This is the floor of a mower's sensor turret, and the body wall below it on the right.

Datum: turret axis; x forward, y left, heights above the lawn.

1. It stands on the housing at 211, on screws at (-47, -28), (30, -28) and (18, 78). A cable collar, 30 mm across, rises at (-4, 8) inside a foam seal.
2. The housing's top lies no higher than 203, and its side at y = -51. Its flange, at 172, reaches y = -68.
3. A ring, 224 mm inside, stands on the floor at 214. Its 2 mm key, at the rear, sets its direction.
4. Antenna plate: three 4.2 mm screws at radius 42, at 60, 180 and 300 degrees, height 254. Camera: 2.9 mm screws at (73, ±39), height 224.
5. The body's round opening is 231 mm wide at 213, and 235 mm at 60. On the right the wall closes it down to about 60.
6. A touch electrode behind that wall needs an insulator; its wire passes at (0, -98).
7. A kerb guard is glued to the wall's outside. Two lugs, 2 mm wide and 5 mm high, locate it in the wall's foot at x = ±30.
8. Outdoors; 100,000 a year.

One ASA moulding can be both floor and outer wall: it stands sunlight, and lets the electrode sense through it. Floor and wall are 3 to 3.5 mm thick.

The wall widens downward from a radius of 114.2 to about 116.5 mm, so it follows the body's opening and draws from the mould along the turret's axis. Where the housing lies underneath, I cut the wall away 1 mm above its top. Only the right side reaches down, and two notches in its foot take the guard's lugs.

A spigot 3 mm high centres the ring with 0.3 mm of play, and a gap in it takes the key, so the ring fits only one way round. The plate's three posts are 40 mm tall. I core them from below, with a closed web under the screw hole, so that they neither sink nor leak. The camera's posts are short, and their pilot holes end at the closed floor. The cable hole is 30.6 mm and locates on the collar.

The model, in build123d:

```python
"""Turret base. Turret floor, and the orange wall that reaches down on the right, in the body's round opening.

The origin is the turret's axis at the lawn. TURRET_SCREWS, TURRET_SKIRT and LID_TOP (the housing's top) are
given in x and y from the middle of the mower's drive axle, and are shifted to the turret's axis below.
All heights are above the lawn.
"""

import math
from build123d import *

WALL = 3
DRAFT = 1
PILOT = 3.3
CLEAR = 4.6
BOSS = 8.6
SMALL_PILOT = 2.3
SMALL_BOSS = 6.2
GRIP, SMALL_GRIP = 12.5, 9.5  # depth of the pilot holes in tall posts, for large and small screws
TURRET_X, TURRET_Y, TURRET_R = 262, -96, 115
TURRET_FLOOR_Z = 214
TURRET_BAND_Z = (176, 185)
TURRET_SKIRT = [(140, 203), (168, 198), (186, 170), (193, 62), (310, 62), (320, 55), (337, 55), (342, 168), (356, 188), (385, 194)]
TURRET_SCREWS, GUARD_LUGS, GUARD_LUG, TURRET_KEY = [(215, -124), (292, -124), (280, -18)], (-30, 30), (2, 5), 2
TURRET_POSTS, TURRET_POST_Z, TURRET_CABLE, WIRE_SEAL = (42, 3, 180), 254, (-4, 8), (5, 1.2)
CAMERA_X = 73
CAMERA_EARS = 39
CAMERA_Z = 224
LID_TOP_Z = 203
LID_TOP = [(-125, 180), (-72, 197), (-50, 197), (-42, LID_TOP_Z), (305, LID_TOP_Z), (435, 177)]
PORT_SEAL = (42, 30.6, 5)
TOUCH_PAD = (0, -98)


def lean(height, degrees=DRAFT):
    """What a drafted face gains over its height."""
    return abs(height) * math.tan(math.radians(degrees))


def polar(radius, degrees):
    return radius * math.cos(math.radians(degrees)), radius * math.sin(math.radians(degrees))


def circle_of(radius, count, start=0):
    return [polar(radius, start + 360 * k / count) for k in range(count)]


def rect(length, width, radius=0, at=(0, 0)):
    return [(at[0] + a * length / 2, at[1] + b * width / 2, radius) for a, b in ((-1, -1), (1, -1), (1, 1), (-1, 1))]


def outline(corners, z=0, grow=0, on=Plane.XY):
    """The face inside corners (x, y) or (x, y, radius), counter-clockwise, grown by so much on every side."""
    points, stops = [Vector(c[0], c[1], z) for c in corners], []
    for k, point in enumerate(points):
        a, b = (point - points[k - 1]).normalized(), (points[(k + 1) % len(points)] - point).normalized()
        turn = math.atan2(a.cross(b).Z, a.dot(b))
        out = Vector(a.Y + b.Y, -a.X - b.X).normalized()
        point += out * (grow / math.cos(turn / 2))
        radius = max(corners[k][2] + math.copysign(1, turn) * grow, 0.3) if corners[k][2:] and corners[k][2] else 0
        back = radius * math.tan(abs(turn) / 2)
        stops.append((point - a * back, point - out * math.copysign(radius / math.cos(turn / 2) - radius, turn), point + b * back, radius))
    edges = []
    for k, (start, middle, end, radius) in enumerate(stops):
        edges += [Edge.make_three_point_arc(start, middle, end)] if radius else []
        edges.append(Edge.make_line(end, stops[(k + 1) % len(stops)][0]))
    return on * Face(Wire(edges))


def block(corners, root, tip, grow=0, draft=DRAFT, on=Plane.XY):
    """A drafted prism: its outline, grown by grow, lies at root, and it narrows toward tip."""
    if not draft:
        return Solid.extrude(outline(corners, root, grow, on), on.z_dir * (tip - root))
    ends = outline(corners, root, grow, on), outline(corners, tip, grow - math.copysign(lean(tip - root, abs(draft)), draft), on)
    return Solid.make_loft([face.outer_wire() for face in ends], ruled=True)


def across(corners, reach=300):
    """A side profile (x, z), through the whole width."""
    return block(corners, -reach, reach, draft=0, on=Plane.XZ)


def pin(at, d, root, tip, draft=DRAFT, on=Plane.XY):
    """A round post or core of diameter d at its tip, wider toward its root."""
    plane = Plane(on.from_local_coords((at[0], at[1], root)), z_dir=on.z_dir * math.copysign(1, tip - root))
    return Solid.make_cone(d / 2 + lean(tip - root, draft), d / 2, abs(tip - root), plane) if draft else Solid.make_cylinder(d / 2, abs(tip - root), plane)


def bore(at, d, z0, z1, on=Plane.XY):
    return pin(at, d, z0, z1, 0, on)


def cored(at, d, mouth, end, on=Plane.XY):
    """A moulded hole with the least draft; its diameter is d just inside its mouth."""
    return pin(at, d - 2 * lean(abs(end - mouth) - 4, 0.55), mouth, end, 0.55, on)


def section(points):
    """The half section (radius, z) or (radius, z, corner radius) of a round piece."""
    return outline(points, on=Plane.XZ)


def stilt(at, root, top, d=SMALL_BOSS + 1, pilot=SMALL_PILOT, grip=SMALL_GRIP):
    """A tall screw post, cored from behind its floor: what is added, and what is cored out."""
    return pin(at, d, root, top, 2), [cored(at, pilot, top, top - grip), pin(at, d - 3.4, root - 3, top - grip - 2, 2)]


GUARD_LUG_Z = TURRET_SKIRT[3][1]

(low, high), top_r, floor = TURRET_BAND_Z, TURRET_R - 0.8, TURRET_FLOOR_Z
wall = [(top_r + 2.3, 50), (top_r + 1, low), (top_r + 0.3, high), (top_r, floor - 1)]
spigot = [(TURRET_R - WALL - 0.3, floor), (TURRET_R - WALL - 0.5, floor + 3), (TURRET_R - WALL - 2.1, floor + 3), (TURRET_R - WALL - 2.3, floor)]
skirt, lid = ([(x - TURRET_X, z + lift) for x, z in profile] for profile, lift in ((TURRET_SKIRT, 0), (LID_TOP, 1)))
with BuildPart() as base:
    revolve(section([(0, floor - WALL), (top_r - WALL, floor - WALL, 2), (wall[0][0] - WALL, 50), *wall, (top_r - 1, floor), *spigot, (0, floor)]))
    add(across([(skirt[0][0], 0), (skirt[-1][0], 0), *skirt[::-1]]), mode=Mode.SUBTRACT)
    add(across([(lid[0][0], 0), (lid[-1][0], 0), *lid[::-1]]) & block(rect(400, 240, at=(0, 56)), 0, 210, draft=2), mode=Mode.SUBTRACT)  # clears the lid
    stilts = [stilt(at, floor - 1, TURRET_POST_Z, BOSS, PILOT, GRIP) for at in circle_of(*TURRET_POSTS)]
    add([post for post, _ in stilts] + [pin((CAMERA_X, side * CAMERA_EARS), SMALL_BOSS, floor - 1, CAMERA_Z) for side in (-1, 1)])
    add([core for _, cores in stilts for core in cores] + [cored((CAMERA_X, side * CAMERA_EARS), SMALL_PILOT, CAMERA_Z, floor) for side in (-1, 1)], mode=Mode.SUBTRACT)
    add([bore((x - TURRET_X, y - TURRET_Y), CLEAR, floor - 5, floor) for x, y in TURRET_SCREWS] + [bore(TURRET_CABLE, PORT_SEAL[1], floor - 5, floor), bore(TOUCH_PAD, WIRE_SEAL[0], floor - 5, floor)], mode=Mode.SUBTRACT)
    add(block(rect(6, TURRET_KEY + 0.7, at=(WALL + 1 - TURRET_R, 0)), floor + 4, floor), mode=Mode.SUBTRACT)  # takes the ring's key
    add([block(rect(GUARD_LUG[0], 20, at=(x, -TURRET_R)), GUARD_LUG_Z + GUARD_LUG[1], GUARD_LUG_Z - 1, 0.15, -5) for x in GUARD_LUGS], mode=Mode.SUBTRACT)  # take the guard's lugs

result = base.part
```
